Two of these per machine, 6,000 a year, steady the bottom of a mixer's motor case against a 50.8 mm square post. The case's flat back stands 45 mm from the post's centre line. One M8 bolt crosses the post on that centre line and holds a bracket on each side; another M8 bolt, 54 mm to the side of the same centre line, holds each bracket to the case. The case weighs about 200 N, its centre 120 mm out, and it hangs from bolts 325 mm higher up. The joint must also carry the case's earth to the frame.

The hanging case pushes its bottom toward the post with 200 N x 120 / 325 = 74 N, or 37 N for each bracket. A small folded angle is plenty: at roughly 25 mm from the bend, 37 N gives 15 MPa in a strip 40 mm wide and 3.04 mm thick.

One leg lies on the post's side and the other on the case's back. Each has a single 9 mm hole, 45 mm and 28.6 mm from the outer corner, and runs 16 mm past it, so a 16 mm washer sits fully on metal.

Both holes lie on the middle of the width, so the same part turned over fits the other side. It is laser cut from mild steel and bent once. The contact faces are masked from the powder coat, because paint there would break the earth path.

The model, in FreeCAD:

```python
"""Case angle, drawn lying on its foot.

The origin is the outer corner, at the middle of the width. The foot lies on the
post's side at z = 0, the back on the case at y = 0. The post's centre line, upright
in the machine, runs along x here, at y = -45 and z = -25.4.
"""

import FreeCAD as App
import Part
from FreeCAD import Vector

SHEET = 3.04
M8_HOLE = 9
RIGHT = 452
POST = 50.8
CASE_X = 497
ANGLE_H = 40
ANGLE_BOLT = 54

width = ANGLE_H
base = CASE_X - RIGHT + 16
rise = ANGLE_BOLT - POST / 2 + 16
base_holes = [(0, RIGHT - CASE_X)]
holes = [(0, ANGLE_BOLT - POST / 2)]


def edges_at(shape, *middles):
    """The edges whose middles lie at the given points."""
    return [e for e in shape.Edges if any(e.CenterOfMass.isEqual(m, 1e-3) for m in middles)]


profile = [(0, 0), (-base, 0), (-base, SHEET), (-SHEET, SHEET), (-SHEET, rise), (0, rise), (0, 0)]
wire = Part.makePolygon([Vector(-width / 2, y, z) for y, z in profile])
bracket = Part.Face(wire).extrude(Vector(width, 0, 0))

# The bend
bracket = bracket.makeFillet(SHEET, edges_at(bracket, Vector(0, -SHEET, SHEET)))
bracket = bracket.makeFillet(2 * SHEET, edges_at(bracket, Vector(0, 0, 0)))

# The free corners of the foot and the back
corners = [Vector(x, -base, SHEET / 2) for x in (-width / 2, width / 2)]
corners += [Vector(x, -SHEET / 2, rise) for x in (-width / 2, width / 2)]
bracket = bracket.makeFillet(5, edges_at(bracket, *corners))

foot_holes = [Part.makeCylinder(M8_HOLE / 2, SHEET, Vector(x, y, 0)) for x, y in base_holes]
back_holes = [Part.makeCylinder(M8_HOLE / 2, SHEET, Vector(x, 0, z), Vector(0, -1, 0)) for x, z in holes]

result = bracket.cut(foot_holes + back_holes)
Part.show(result)
```
